- Job: cover the gear on the left of a robot's shoulder and carry on the housing's outer surface.
- Datum: where the joint's axis crosses the shoulder's middle plane. x forward, y left, z up.
- Outer surface, as z: rear x, front x, half width, corner radius. −75: −100, 65, 103, 54. −35: −81, 72, 106, 26. 0: −75, 75, 107, 21. Above that it closes in a half turn of 75 radius. Its faces are slightly crowned.
- Seat: the plane y = 83. The housing's step below is an arc of 112 radius round z = 38.
- M3 threads in the seat, 62 from the axis: front, top, rear.
- Inside, all at rest: a lid of 114 diameter to y = 98.5, screw heads at radius 50 to y = 100.7, two plugs within radius 20 to y = 102.8; twelve more heads at radius 63 to y = 88, between the threads.
- Indoors, IP40, in view.
- 1,500 a year.

The space is tight: the plugs reach y = 102.8 and the outer surface is at 107. A wall of 2.5 mm leaves a little over 1 mm above the plugs. A thin, curved shell at 1,500 a year suits pressure die casting in A380.

The cover is the housing's outer surface beyond the seat, 24 mm deep, with the inside following at 2.5 mm. It is open toward the seat and pulls straight off the die along y. The crowned faces give about 5 degrees of draft at the rim. The lower edge clears the housing's step by 0.7 mm at the level of the seat, and its draft of 0.75 degrees narrows that to 0.4 mm at the outer surface, 20 mm above, so casting tolerance and paint do not jam it.

Three M3 × 16 screws hold it. Each has a boss from the seat upward, and its head sits 10.5 mm above the seat in a notch that opens outward through the skin. The notch lets a key in along the die's pull, and keeps the heads below the surface. The shell is painted white after casting.

CAD program (CadQuery, mm):

```python
"""Left shoulder cover, drawn from its seat: the origin is on the joint's axis in the brief's plane y = 83; here x is forward, y down and z out to the left."""

import math
import cadquery as cq

J2_X = 30
J2_Z = 395
SHOULDER_ROWS = [(194, -102, 102, 102, 102), (225, -101, 101, 101, 100), (270, -94, 97, 101, 82), (320, -70, 95, 103, 54),
                 (360, -51, 102, 106, 26), (J2_Z, -45, 105, 107, 21)]
CROWN = 5  # degrees by which a flank has turned where its corner begins
COVER_WALL = 2.5
CASE_T = 11
CHEEK_DECK = 72
SCREW_HOLE = 3.4
COVER_THREAD, COVER_GAP = 5.5, 0.7
SCREW_RADIUS, SCREW_LENGTH = 62, 16
SCREW_ANGLES = (0, -90, 180)


def upright(s, u, y):
    return cq.Vector(u - J2_X, J2_Z - s, y - CHEEK_DECK - CASE_T)


def section(row):
    """Four crowned flanks joined by four corner arcs."""
    s, low, high, half, r = row
    a, mid, deep = math.radians(CROWN), (low + high) / 2, (high - low) / 2
    p = math.tan(a / 2)
    cu = (deep - r - p * (half - r)) / (1 - p * p)
    cy = half - r - p * cu
    corner = [(cu + r * math.cos(t), cy + r * math.sin(t)) for t in (a, math.pi / 4, math.pi / 2 - a)]
    side = [*corner, (0, half), *[(-u, y) for u, y in corner[::-1]], (-deep, 0)]
    points = [upright(s, mid + k * u, k * y) for k in (1, -1) for u, y in side]
    return cq.Wire.assembleEdges(
        [cq.Edge.makeThreePointArc(points[i], points[i + 1], points[(i + 2) % 16]) for i in range(0, 16, 2)])


def row_at(rows, s):
    """The row at station s, on curves that pass through the given rows without overshooting."""
    rates = [[(v - u) / (b[0] - a[0]) for u, v in zip(a, b)] for a, b in zip(rows, rows[1:])]
    slopes = [rates[0], *([2 * p * q / (p + q) if p * q > 0 else 0 for p, q in zip(a, b)] for a, b in zip(rates, rates[1:])),
              [1, 0, 0, 0, 0]]
    k = max([0] + [i for i, row in enumerate(rows[:-1]) if row[0] <= s])
    h = rows[k + 1][0] - rows[k][0]
    t = (s - rows[k][0]) / h
    return [(1 + 2 * t) * (1 - t) ** 2 * a + t * (1 - t) ** 2 * h * p + t * t * (3 - 2 * t) * b + t * t * (t - 1) * h * q
            for a, b, p, q in zip(rows[k], rows[k + 1], slopes[k], slopes[k + 1])]


def skin(wall=0, step=20):
    """A loft through the rows, a wall inside them; the upper end closes in a half turn of its section."""
    rows = SHOULDER_ROWS
    count = round((rows[-1][0] - rows[0][0]) / step)
    even = [row_at(rows, rows[0][0] + (rows[-1][0] - rows[0][0]) * i / count) for i in range(count + 1)]
    inset = []
    for i, (s, low, high, half, r) in enumerate(even):
        a, b = (even[i - 1], even[i + 1]) if 0 < i < count else (even[i], [s + 1, *even[i][1:]])
        w = [wall * math.hypot(1, (b[k] - a[k]) / (b[0] - a[0])) for k in (1, 2, 3)]
        inset.append((s, low + w[0], high - w[1], half - w[2], r - max(w)))
    sections = [section(row) for row in inset]
    front = cq.Solid.makeBox(200, 200, 600, cq.Vector(0, -100, -300))
    half_face = cq.Face.makeFromWires(sections[-1]).intersect(front).Faces()[0]
    barrel = cq.Solid.revolve(half_face, 180, cq.Vector(0, 0, 0), cq.Vector(0, 0, -1))
    return cq.Workplane(obj=cq.Solid.makeLoft(sections)).union(cq.Workplane(obj=barrel))


def cone(d, x, y, z0, z1, draft):
    """A round that widens from z0 to z1 by its draft."""
    wide = d / 2 + (z1 - z0) * math.tan(math.radians(draft))
    return cq.Workplane(obj=cq.Solid.makeCone(d / 2, wide, z1 - z0, cq.Vector(x, y, z0), cq.Vector(0, 0, 1)))


def flared(length, width, x, z0, z1, draft):
    """An oval drawn up from z0 to z1, widening by its draft."""
    by = (z1 - z0) * math.tan(math.radians(draft))
    return (
        cq.Workplane("XY", origin=(x, 0, z0))
        .slot2D(length, width)
        .workplane(offset=z1 - z0)
        .slot2D(length + 2 * by, width + 2 * by)
        .loft(ruled=True)
    )


# the zone that the cover takes, the room inside it, and the notches for its screws
zone = cone(224 - 2 * COVER_GAP, 0, -38, 0, 50, 0.75)
room = skin(COVER_WALL)

seat = SCREW_LENGTH - COVER_THREAD
boss = flared(30, 9, SCREW_RADIUS + 10.5, -1, 45, 0.75)
notch = flared(30, 6.2, SCREW_RADIUS + 11.9, seat, 48, 1).union(
    cone(SCREW_HOLE, SCREW_RADIUS, 0, -1, seat + 1, 0.6))

for angle in SCREW_ANGLES:
    room = room.cut(boss.rotate((0, 0, 0), (0, 0, 1), angle))

shell = skin().intersect(zone).cut(room)
for angle in SCREW_ANGLES:
    shell = shell.cut(notch.rotate((0, 0, 0), (0, 0, 1), angle))

result = shell
```
